- Job: covers the drive bay of a driverless towing vehicle and comes off for service.
- Datum: x from the centre plane, y back from the nose seam, z from the floor.
- Side plates: outer faces at x ±200, top edges at z 286.
- Supports: flanges at z 328, with M4 threads at x ±140, y 103 and 718.
- Neighbouring covers: tops at z 330, long edges rounded to 18 mm; the rear one starts at y 730.5.
- Hinged flap at the front: 320 mm wide, y 0.5 to 88.
- Tow pin: 25 mm, rising at x 0, y 205, through a wiper made for a 32 mm hole.
- Sensor: 30 mm, at x 0, y 148, its face at z 329.5.
- Screw heads below reach z 326.4.
- Load: hands only; towing forces bypass it.
- Indoors, dusty. 200 a year.

The supports and the neighbouring tops leave 2 mm, so the lid is 2 mm DC01 sheet, laser-cut and powder coated. Both long edges are rolled down to an outside radius of 18 mm, in line with the other covers. These 43.5 mm flanks also stiffen a sheet that is held only near its ends. They stop 0.5 mm above the side plates, so the lid rests on its flanges and not on its edges.

The lid runs from y 0.5 to 729.5, which leaves a 1 mm seam behind. The flap's notch is 322 mm wide and reaches y 89, for 1 mm of gap. The wiper gets its 32 mm hole. The sensor gets 34 mm, or 2 mm all round, because its face stands within the sheet's thickness. Between these two holes 24 mm of metal remains.

The four screw holes are 5 mm for M4, since the threads belong to a welded frame and can be slightly out of place. The underside clears the highest screw head by 1.6 mm.

The model, in CadQuery:

```python
"""Front lid."""

import cadquery as cq


def pairs(x, *ys):
    return [(side * x, y) for y in ys for side in (1, -1)]


ROOMY = {4: 5, 6: 7}  # clearance over threads in a weldment
HALF = 200
TOP = 330
SKIN = 2
EDGE_R = 18
SIDE_TOP, SEAM = 286, 0.5
SERVICE_Y = 117
BATTERY_Y = 756
LID_SEAM, LID_SCREW_X, FLANGE_HOLES = 730, 140, (14, 38)
FLAP_W, FLAP_L = 320, 88
PIN_Y = 205
TROLLEY_SENSOR = (30, 45)
TROLLEY_SENSOR_Y = 148
WIPER_HOLE = 32


def level(z):
    return cq.Workplane("XY", origin=(0, 0, z))


def lid(start, end):
    low = SIDE_TOP + SEAM
    return (
        cq.Workplane("XY", origin=(0, start, low))
        .box(2 * HALF, end - start, TOP - low, centered=(True, False, False))
        .edges("|Y and >Z")
        .fillet(EDGE_R)
        .faces("<Z or <Y or >Y")
        .shell(-SKIN)
    )


FRONT_LID_SCREWS = pairs(LID_SCREW_X, SERVICE_Y - FLANGE_HOLES[0], BATTERY_Y - FLANGE_HOLES[1])

flap_opening = (
    level(TOP - SKIN)
    .box(FLAP_W + 2, 2 * (FLAP_L + 1), SKIN, centered=(True, True, False))
    .edges("|Z")
    .fillet(4)
)

cover = (
    lid(SEAM, LID_SEAM - SEAM)
    .cut(flap_opening)
    .copyWorkplane(level(TOP))
    .pushPoints(FRONT_LID_SCREWS)
    .hole(ROOMY[4])
    .copyWorkplane(level(TOP))
    .pushPoints([(0, PIN_Y)])
    .hole(WIPER_HOLE)
    .copyWorkplane(level(TOP))
    .pushPoints([(0, TROLLEY_SENSOR_Y)])
    .hole(TROLLEY_SENSOR[0] + 4)
)

result = cover
```
